The power board of a spraying drone hangs in a housing that is open below. This cover closes it, passes the wiring and carries a radar.

Datum: x across from the middle, y aft from the rear cross beam's centre line, z up from the housing's rim.

- Rim: x ±128, y 15 to 124. A foam gasket, squeezed to 2 mm, lies under it.
- Screw posts in the housing end at z = 42, at (±112, 100) and (0, 28).
- The beam's underside is at z = -12.5, with M4 threads at (±30, 0).
- Two wiring grommets in the front wall, at x = ±111, z = -33, need upright slots 33 x 18 mm in a 2.5 mm wall.
- Radar below: 210 g, 112 x 72 mm, with M4 threads at (±40, 73). Its plug, at (0, 73), has an O-ring of 17 mm bore round it.
- Heavy wires need about 50 mm of depth.
- Vibration, rain, hosing from below.
- Quantity: 20,000 a year.

A deep tray with wells, slots and a sealing floor is one injection moulding. PC-ABS is tough enough for knocks from below. The tray's floor and sides are 2.5 mm thick, with 1.5° of draft on the sides, and the tray is 56 mm deep to give the wires room to bend.

The housing's posts end high inside, so three hollow columns rise from the floor to meet them. The screws go up inside the columns from below. The screw holes lie at the columns' tops, where the posts cover them. That joint has no gasket, so hosing from below is to be tested.

A shelf reaches forward under the beam and takes its two M4 screws. Housing and cover then stiffen each other as one box, instead of the cover hanging from the posts alone.

The radar seals on the floor round a 14 mm plug hole, which lies inside its O-ring. Two ribs, 25.5 mm high, run fore and aft at x = ±30 and stiffen that floor lengthwise. They cross the line between the radar's screws, so the 60 mm of floor between them can still bow away from the O-ring; that seal is to be tested with the hose too.

The radar's two screw holes lie outside the O-ring, where water hosed in between radar and floor can pass a plain screw into the tray. Each of these M4 screws therefore has a sealing washer under its head, stainless steel faced with EPDM, with the rubber against the tray's floor. The washer is 2 mm thick and the floor 2.5 mm, so a screw 10 mm long reaches 5.5 mm into the radar.

The grommet slots face forward, across the mould's opening, so slides core them.

The part in CadQuery (millimetres):

```python
"""Tail cover. The brief's datum lies at y = 272, z = -30 here."""

from math import cos, radians, tan
import cadquery as cq

HINGE_Z = 8
BEAM_W = 20
END_Y = 272
CROSS_H = 69
WALL = 2.5
PLUG_HOLE = 14
FOAM_GAP = 2
TAIL_GROMMET = (33, 18)
TAIL_END, TAIL_HALF, TAIL_RIM, TAIL_FLOOR = 396, 128, -30, -88
TAIL_SLOT = (111, -63)
TAIL_WELLS = [(-112, 372), (112, 372), (0, 300)]
SHELF_SCREW = 30
POWER_Z = 14
DRAFT = 1.5

TAIL_FRONT = END_Y + BEAM_W / 2 + 4
REAR_RADAR_Y, REAR_RADAR_SCREW, SHELF_Z = 345, 40, -HINGE_Z - CROSS_H / 2
COVER_RIM = TAIL_RIM - FOAM_GAP


def pair(x, y):
    return [(-x, y), (x, y)]


def pan_outline(z, inset):
    x, y0, y1 = TAIL_HALF - inset, TAIL_FRONT + 1 + inset, TAIL_END - inset
    front, rear = max(4 - inset, 0.3), 16 - inset
    return (
        cq.Workplane("XY", origin=(0, 0, z))
        .moveTo(-x + front, y0)
        .lineTo(x - front, y0)
        .tangentArcPoint((x, y0 + front), relative=False)
        .lineTo(x, y1 - rear)
        .tangentArcPoint((x - rear, y1), relative=False)
        .lineTo(-x + rear, y1)
        .tangentArcPoint((-x, y1 - rear), relative=False)
        .lineTo(-x, y0 + front)
        .tangentArcPoint((-x + front, y0), relative=False)
        .close()
        .val()
    )


def tail_pan(floor, inset=0):
    """The pan from the rim down to floor, drawn in by inset and narrowing by the draft."""
    low = inset + (COVER_RIM - floor) * tan(radians(DRAFT))
    return cq.Workplane(obj=cq.Solid.makeLoft([pan_outline(COVER_RIM, inset), pan_outline(floor, low)], True))


def boss(d, z0, z1, at, draft=0):
    """Round bosses, d across at z0."""
    height = z1 - z0
    plane = cq.Workplane("XY", origin=(0, 0, z0)).pushPoints(at)
    if not draft:
        return plane.circle(d / 2).extrude(height)
    cone = cq.Solid.makeCone(d / 2, d / 2 - height * tan(radians(draft)), height)
    return plane.eachpoint(lambda loc: cone.moved(loc), True)


cover = tail_pan(TAIL_FLOOR).faces("<Z").edges().fillet(2.4)
cover = cover.cut(tail_pan(TAIL_FLOOR + WALL, WALL))

# screwed under the end beam, so that housing and cover carry as one box
shelf = (
    cq.Workplane("XY", origin=(0, (END_Y - 8 + TAIL_FRONT + 3) / 2, SHELF_Z - WALL))
    .box(88, TAIL_FRONT + 3 - (END_Y - 8), WALL, centered=(True, True, False))
    .edges("|Z")
    .chamfer(1)
)
lip = (
    cq.Workplane("XY", origin=(0, TAIL_FRONT + 1.3, SHELF_Z))
    .rect(88, 1.4)
    .extrude(COVER_RIM - SHELF_Z, taper=1)
)
cover = cover.union(shelf).union(lip)
cover = cover.cut(boss(4.5, SHELF_Z - WALL, SHELF_Z, pair(SHELF_SCREW, END_Y)))

ribs = (
    cq.Workplane("XY", origin=(0, 0, TAIL_FLOOR + WALL))
    .pushPoints(pair(SHELF_SCREW, (TAIL_FRONT + TAIL_END + 1) / 2))
    .rect(1.8, TAIL_END - TAIL_FRONT - 5)
    .extrude(28 - WALL, taper=0.55)
)
cover = cover.union(ribs)

# the slot's height is measured down the sloping front wall
slot_z = COVER_RIM + (TAIL_SLOT[1] - COVER_RIM) * cos(radians(DRAFT))
length, width = TAIL_GROMMET
tail_way = cq.Workplane("XY").box(width, 20, length).edges("|Y").fillet(width / 2 - 0.5)
for side in (-1, 1):
    cover = cover.cut(tail_way.translate((side * TAIL_SLOT[0], TAIL_FRONT + 1, slot_z)))

cover = cover.union(boss(15, TAIL_FLOOR + WALL, POWER_Z - 2, TAIL_WELLS, 0.7))
cover = cover.cut(boss(10.6, TAIL_FLOOR, POWER_Z - 2 - WALL, TAIL_WELLS, 0.7))
cover = cover.cut(boss(3.8, POWER_Z - 2 - WALL, POWER_Z, TAIL_WELLS))
cover = cover.cut(boss(4.5, TAIL_FLOOR, TAIL_FLOOR + WALL, pair(REAR_RADAR_SCREW, REAR_RADAR_Y)))  # outside the O-ring: sealing washers under the screws' heads shut them
cover = cover.cut(boss(PLUG_HOLE, TAIL_FLOOR, TAIL_FLOOR + WALL, [(0, REAR_RADAR_Y)]))

result = cover
```
